This is the metal core of the hand knob that drives a wheel truing stand. A shaft with a 1/2-13 thread enters it by 16 mm, and a jam nut 19 mm across flats is tightened against its end face, so the joint must not slip at 4 Nm in either direction. Plastic is moulded around the core; the knob's hub is 24 mm in diameter, and from the same end face there is 36 mm to the outside of its closed front. Molten plastic must not reach the thread. The yearly need is 2,400.

Locking against a jam nut needs a firm thread and a solid end face, which plastic would not keep. The core is turned from free-cutting steel 11SMnPb30 and zinc plated.

The hole is blind, so plastic cannot enter from the front, and the mould seals on the open end face. The thread runs 20 mm deep, 4 mm more than the shaft enters, so the shaft never bottoms before the jam nut locks. The 10.8 mm tapping drill goes on to 24 mm to give the tap run-out.

An outside diameter of 17 mm leaves 2.1 mm of steel around the thread and 3.5 mm of plastic in the hub. The core is 32.5 mm long, which leaves a 3.5 mm front wall. At 4 Nm the shear on its outside is only about 0.3 N/mm². A knurl, not drawn, carries it.

The part in CadQuery (millimetres):

```python
"""Knob insert."""

from math import radians, tan
import cadquery as cq

INCH = 25.4
MAIN_D = INCH / 2
MAIN_DRILL = 10.8
KNOB_RIM = 21
KNOB_DOME = 15
KNOB_WALL = 3.5
KNOB_SEAT = KNOB_RIM + KNOB_DOME - KNOB_WALL  # depth of the steel in a knob
INSERT_D, INSERT_THREAD, INSERT_DEEP = 17, 20, 24

point = INSERT_DEEP + MAIN_DRILL / 2 * tan(radians(20))

# half section (r, z), turned about z
result = (
    cq.Workplane("XZ")
    .polyline([
        (MAIN_D / 2, 0), (INSERT_D / 2, 0), (INSERT_D / 2, KNOB_SEAT), (0, KNOB_SEAT), (0, point),
        (MAIN_DRILL / 2, INSERT_DEEP), (MAIN_DRILL / 2, INSERT_THREAD), (MAIN_D / 2, INSERT_THREAD),
    ])
    .close()
    .revolve(360, (0, 0, 0), (0, 1, 0))
)
```
